In an arm prosthesis the forearm is swung about the upper arm by hand and held by friction; this part turns with a central post and presses a plastic washer, 63.5 mm outside and 45 mm bore, onto the collar's web with 435 N from three spring stacks. The stacks, 8 mm across, sit on shoulder screws in the post, with 4 mm shoulders 9 mm from the axis at 0, 100 and 260°; a 7 mm cable liner passes 4 mm off the axis at 180°. From the collar a lug rises 3 mm above the washer, 4 mm wide on a 20 mm radius, reaching 7° each way from 0° to the centres of its rounded ends, and it must end the swing at 80° each way against 10 N m; all this lies in a 64 mm bore, and 12 are needed a year.

The part has to press on a ring and stop a lug, and a flat disc does both. I cut it by laser from 3 mm aluminium 6061, drill it and anodise it.

At 62 mm across it covers nearly the whole washer and leaves 1 mm to the bore all round. The lug runs in a curved slot 4.6 mm wide, which gives it 0.3 mm a side. The slot's outer edge lies at 22.3 mm, just inside the washer's bore, so the rubbing face stays whole. The centres of its rounded ends lie at 86.1°, which stops the lug at 80°. There 10 N m on 20 mm make 500 N, or about 42 MPa on 4 x 3 mm.

The screw holes are 4.1 mm, so the plate floats along the 4 mm shoulders and the springs alone set the pressure. At 0, 100 and 260° their resultant lies 2 mm off the axis, toward the 0° screw: the washer isn't pressed evenly, but 2 mm is far inside its 22.5 mm bore radius, so the plate doesn't tip. The liner has a 7.3 mm hole.

The part in build123d (millimetres):

```python
"""Top plate."""

import math
from build123d import *

Z = Vector(0, 0, 1)
CUT = Mode.SUBTRACT
TURNTABLE_RANGE = 80
TOP_PLATE_D, TOP_PLATE_T = 62, 3
TOP_SCREW_R, TOP_SCREW_ANGLES = 9, (0, 100, 260)
STOP_R = 20
STOP_W = 4
STOP_ANGLE = 7
STOP_PLAY = 0.3
TOP_SCREW = (4, 6, 7, 3)  # shoulder and its length, head and its height
LEAD_HOLE_X, LEAD_HOLE_D = -4, 7  # its liner passes the electrode lead's moulded plug


def sin(angle):
    return math.sin(math.radians(angle))


def cos(angle):
    return math.cos(math.radians(angle))


def polar(r, angle, about=(0, 0)):
    return about[0] + r * cos(angle), about[1] + r * sin(angle)


def frame(at, z, x=None):
    return Plane(origin=at, z_dir=z, x_dir=x).location


def outline(*corners):
    """A face through corners (u, v) or (u, v, radius)."""
    face = Face(Wire.make_polygon([(c[0], c[1], 0) for c in corners]))
    for u, v, r in (c for c in corners if len(c) > 2):
        face = face.fillet_2d(r, [min(face.vertices(), key=lambda p: math.hypot(p.X - u, p.Y - v))])
    return face


def arc_slot(r, width, start, end):
    a, b, half = r + width / 2, r - width / 2, (start + end) / 2
    return Face(Wire([Edge.make_three_point_arc(polar(a, start), polar(a, half), polar(a, end)), Edge.make_three_point_arc(polar(a, end), polar(width / 2, end + 90, polar(r, end)), polar(b, end)),
                      Edge.make_three_point_arc(polar(b, end), polar(b, half), polar(b, start)), Edge.make_three_point_arc(polar(b, start), polar(width / 2, start - 90, polar(r, start)), polar(a, start))]))


def along_z(sketch, z0, z1, mode=Mode.ADD):
    extrude(Plane.XY.offset(z0) * sketch, z1 - z0, dir=Z, mode=mode)


def turned(*profile, at=(0, 0, 0), way=Z, mode=Mode.ADD):
    """Revolves a profile of (radius, height) or (radius, height, fillet) about the line through at."""
    revolve(frame(at, way) * (Plane.XZ * outline(*profile)), Axis(at, way), mode=mode)


def hole(at, way, d, depth, lead=0.0):
    """A flat-bottomed hole or seat, with a lead-in chamfer."""
    mouth = [(d / 2 + lead, 0), (d / 2, lead)] if lead else [(d / 2, 0)]
    turned((0, 0), *mouth, (d / 2, depth), (0, depth), at=at, way=way, mode=CUT)


end = TURNTABLE_RANGE + STOP_ANGLE - math.degrees(STOP_PLAY / STOP_R)
with BuildPart() as plate:
    Cylinder(TOP_PLATE_D / 2, TOP_PLATE_T, align=(Align.CENTER, Align.CENTER, Align.MIN))
    along_z(arc_slot(STOP_R, STOP_W + 2 * STOP_PLAY, -end, end), 0, TOP_PLATE_T, CUT)  # its ends are the turntable's stops
    hole((LEAD_HOLE_X, 0, 0), Z, LEAD_HOLE_D + 0.3, TOP_PLATE_T)
    for angle in TOP_SCREW_ANGLES:
        hole((*polar(TOP_SCREW_R, angle), 0), Z, TOP_SCREW[0] + 0.1, TOP_PLATE_T)  # it floats on the screws' shoulders

result = plate.part
```
